Each driven wheel of a sweeping robot turns on a fixed axle that stands out from a steel side wall. Distances are measured outward from the wall's outer face.

- Wall: 5 mm thick, with a 20.3 mm hole on the axis and four M5 threads on a 42 mm circle.
- Two ball bearings 17 × 35 × 10 sit in the hub, at 30 to 40 mm and 50 to 60 mm, with a spacer between their inner rings.
- The wheel's middle is at 45 mm; tyre radius 100 mm.
- A belt pulley with a 30 mm bore turns round the axle from 7 mm outward.
- Load: 1,000 N upward at the tyre, with 190 N sideways at the floor.
- The wheel must come off from outside.
- Dust and grit; 100 a year.

Flange, shoulder and bearing seat share one axis, so the axle is turned from C45 bar and zinc plated.

The flange is 60 mm across and 6 thick, which leaves 1 mm to the pulley. Its four M5 screws are countersunk for the same reason. A 20 mm pilot, 3 mm long, centres it in the wall.

From the flange a 22 mm neck passes through the pulley's bore and ends at 30 mm as the shoulder for the first bearing. At the flange the upward load has a lever of 39 mm and the side load one of 100 mm, together 58 N·m and 56 MPa. The thinner bearing seat sees the most: 34 N·m at its shoulder, or 71 MPa. C45 yields above 300.

The seat is 16.99 mm over the zinc, so the bearings slide on by hand. Plating 8 µm thick adds 0.016 mm to the diameter, so the seat is turned to 16.974 mm. It ends at 59.5 mm, half a millimetre short of the outer bearing's face, so that a washer clamps the inner rings and not the axle. An M6 thread, 16 mm deep, takes the screw from outside.

The part in FreeCAD (millimetres):

```python
"""Stub axle."""

import math
import FreeCAD as App
import Part
from FreeCAD import Vector

THICK = 5
STEEL = 3
WALL_Y = 193
WALL_OUT = WALL_Y + THICK
WHEEL_W = 40
WHEEL_Y = 223
WHEEL_BEARING, BEARING_GAP, AXLE_FLANGE_D, AXLE_FLANGE_T, AXLE_PCD, AXLE_PILOT, AXLE_SHOULDER = (17, 35, 10), 10, 60, 6, 42, 20, 22
HUB_LIP = 5
CLEAR = {3: 3.4, 4: 4.5, 5: 5.5, 6: 6.6, 8: 9}  # ISO 273 medium
TAPPED = 16  # depth of the blind M5 and M6 holes


def sin(a):
    return math.sin(math.radians(a))


def cos(a):
    return math.cos(math.radians(a))


def ring(pcd, count, centre=(0, 0), start=45):
    return [(centre[0] + pcd / 2 * cos(start + k * 360 / count), centre[1] + pcd / 2 * sin(start + k * 360 / count)) for k in range(count)]


BEARING_SEAT = WHEEL_W - HUB_LIP - 2 * WHEEL_BEARING[2] - BEARING_GAP  # from the wheel's inner face to its first bearing
AXLE_SHOULDER_L = WHEEL_Y - WALL_OUT + BEARING_SEAT
AXLE_L = WHEEL_Y - WALL_OUT + WHEEL_W - HUB_LIP - 0.5


def blind(places, d, depth):
    return [Part.makeCylinder(d / 2, depth, p - Vector(0, 0, depth)) for p in places]


def sunk(places, size, depth):
    """Clearance holes with the countersink of ISO 10642."""
    tools = blind(places, CLEAR.get(size, size + 0.3), depth)
    head = 1.12 * size
    return tools + [Part.makeCone(0, head, head, p - Vector(0, 0, head)) for p in places]


def turned(profile):
    """Revolves a half section (radius, z) about z."""
    points = [Vector(r, 0, z) for r, z in profile]
    face = Part.Face(Part.makePolygon(points + points[:1]))
    return face.revolve(Vector(0, 0, 0), Vector(0, 0, 1), 360)


def stub_axle_profile():
    seat, pilot, shoulder, flange = WHEEL_BEARING[0] / 2 - 0.005, AXLE_PILOT / 2, AXLE_SHOULDER / 2, AXLE_FLANGE_D / 2
    return [(0, -STEEL), (pilot - 0.5, -STEEL), (pilot, 0.5 - STEEL), (pilot, 0), (flange, 0), (flange, AXLE_FLANGE_T), (shoulder, AXLE_FLANGE_T),
            (shoulder, AXLE_SHOULDER_L), (seat, AXLE_SHOULDER_L), (seat, AXLE_L - 1), (seat - 1, AXLE_L), (0, AXLE_L)]


part = turned(stub_axle_profile())
holes = blind([Vector(0, 0, AXLE_L)], 6, TAPPED)
holes += sunk([Vector(x, y, AXLE_FLANGE_T) for x, y in ring(AXLE_PCD, 4)], 5, AXLE_FLANGE_T)
for hole in holes:
    part = part.cut(hole)

result = part.removeSplitter()
Part.show(result)
```
